Two 13-tooth plastic sprockets must turn together on one shaft, with up to 350 N m between them, in sea water and sand. Measured from the track's middle, outboard positive, the sprockets are centred at -37.5 and +37.5 mm; each is 25 mm thick with a 116 mm bore and six M8 screw holes on a 140 mm circle. On the same circle, midway between two screw holes and in line with a pocket between two teeth, the face toward the hub has a 9 mm hole, 11 mm deep, for a dowel. Their teeth have to line up. The shaft ends in a 36 mm square, with corners turned to 44 mm, from 20 to 49.5 mm, and has an M12 thread in its end. A fixed bearing housing, 104 mm across, comes from inboard as far as 8 mm; its seal, 68 mm across, turns with the shaft and reaches 20 mm. Sand should be kept away from that seal. Per year: 20.

The fixed housing fills the middle of the wheel, so the hub is a bell over it: a web on the shaft's square, and a skirt with a 106 mm bore reaching back to -35 mm. The 1 mm gap round the housing keeps most of the sand from the seal.

It is turned from a 6061-T6 billet, then milled for the square. At 350 N m the square's flats press with about 55 MPa at their edges, which the alloy bears.

A 160 mm flange, 50 mm wide, sets the sprockets' spacing with its two faces, and 115.8 mm pilots centre them. Each face has six M8 threads and a hole for an 8 mm dowel. Six screws would let 13 teeth go on out of step, and the dowels allow one position only. Six M4 threads in the outer face hold a cap for the M12 end bolt.

The part in FreeCAD (millimetres):

```python
"""Drive hub. A bell over the bearing carrier: the narrow gap between them keeps sand from the seal."""

import math
import FreeCAD as App
import Part
from FreeCAD import Vector

LEAD = 0.5  # lead-in of bores, spigots and shaft ends
UNF = 11.11  # 7/16-20 UNF, the thread of wet-mate bulkhead connectors
THREAD_PITCH = {3: 0.5, 4: 0.7, 5: 0.8, 6: 1, 8: 1.25, 10: 1.5, UNF: 1.27, 12: 1.75}
TAP_DRILL = {3: 2.5, 4: 3.3, 5: 4.2, 6: 5, 8: 6.8, 10: 8.5, UNF: 9.9, 12: 10.2}
DOWEL_D = 8
DOWEL_L = 20
CARRIER_D = 104
SHAFT_SQUARE = 36
SPROCKET_T, SPROCKET_U, SPROCKET_PCD, WHEEL_SCREWS = 25, 25, 140, 6
SPROCKET_DOWEL, SPROCKET_DOWEL_DEPTH = (0, SPROCKET_PCD / 2), DOWEL_L / 2 + 1  # in line with a pocket: both sprockets of a hub seat only in step
HUB_D, HUB_PILOT, HUB_WEB_U, HUB_FACE_U = 160, 116, 20, SPROCKET_U + SPROCKET_T
HUB_CAP_PCD = 62

UP, DOWN = Vector(0, 0, 1), Vector(0, 0, -1)


def polar(radius, angle):
    return radius * math.cos(math.radians(angle)), radius * math.sin(math.radians(angle))


def bolt_circle(pcd, count):
    return [polar(pcd / 2, 360 * k / count) for k in range(count)]


def half_section(outside, inside, lead=LEAD):
    """The section of a turned piece. Each side reads z, diameter, z, diameter, ..., z; outer corners are chamfered."""
    def steps(row):
        return [Vector(row[k] / 2, 0, row[k + j]) for k in range(1, len(row), 2) for j in (-1, 1)]

    corners = steps(outside) + steps(inside)[::-1]
    points = []
    for before, here, after in zip(corners[-1:] + corners, corners, corners[1:] + corners[:1]):
        come, go = (here - before).normalize(), (after - here).normalize()
        points += [here - come * lead, here + go * lead] if come.cross(go).y < 0 else [here]
    return Part.Face(Part.makePolygon(points + points[:1]))


def blind_hole(d, depth, mouth, direction):
    """A flat-bottomed hole, from its mouth into the part."""
    return Part.makeCylinder(d / 2, depth, mouth, direction)


def tapped_hole(size, depth, mouth, direction):
    """A blind thread, drilled two pitches deeper than it is tapped."""
    drilled = depth + 2 * THREAD_PITCH[size]
    core = Part.makeCylinder(TAP_DRILL[size] / 2, drilled, mouth, direction)
    return core.fuse(Part.makeCylinder(size / 2, depth, mouth, direction)).removeSplitter()


rim = -SPROCKET_U - 10
section = half_section(
    (rim, HUB_PILOT - 0.2, -SPROCKET_U, HUB_D, SPROCKET_U, HUB_PILOT - 0.2, HUB_FACE_U),
    (rim, CARRIER_D + 2, HUB_WEB_U, SHAFT_SQUARE - 4, HUB_FACE_U),
)
hub = section.revolve(Vector(0, 0, 0), UP, 360)

# square shaft seat, with a lead-in at the web
square = Part.makeBox(SHAFT_SQUARE, SHAFT_SQUARE, HUB_FACE_U - HUB_WEB_U, Vector(-SHAFT_SQUARE / 2, -SHAFT_SQUARE / 2, HUB_WEB_U))
square = square.makeFillet(5.5, [e for e in square.Edges if e.BoundBox.ZLength > 1])
hub = hub.cut(square)
mouth_edges = [e for e in hub.Edges if abs(e.CenterOfMass.z - HUB_WEB_U) < 0.001 and e.Length < SHAFT_SQUARE]
hub = hub.makeChamfer(LEAD, mouth_edges)

holes = []
for z, direction in ((SPROCKET_U, DOWN), (-SPROCKET_U, UP)):
    holes += [tapped_hole(8, 16, Vector(x, y, z), direction) for x, y in bolt_circle(SPROCKET_PCD, WHEEL_SCREWS)]
    holes.append(blind_hole(DOWEL_D, SPROCKET_DOWEL_DEPTH, Vector(*SPROCKET_DOWEL, z), direction))
holes += [tapped_hole(4, 9, Vector(x, y, HUB_FACE_U), DOWN) for x, y in bolt_circle(HUB_CAP_PCD, WHEEL_SCREWS)]

result = hub.cut(holes)
Part.show(result)
```
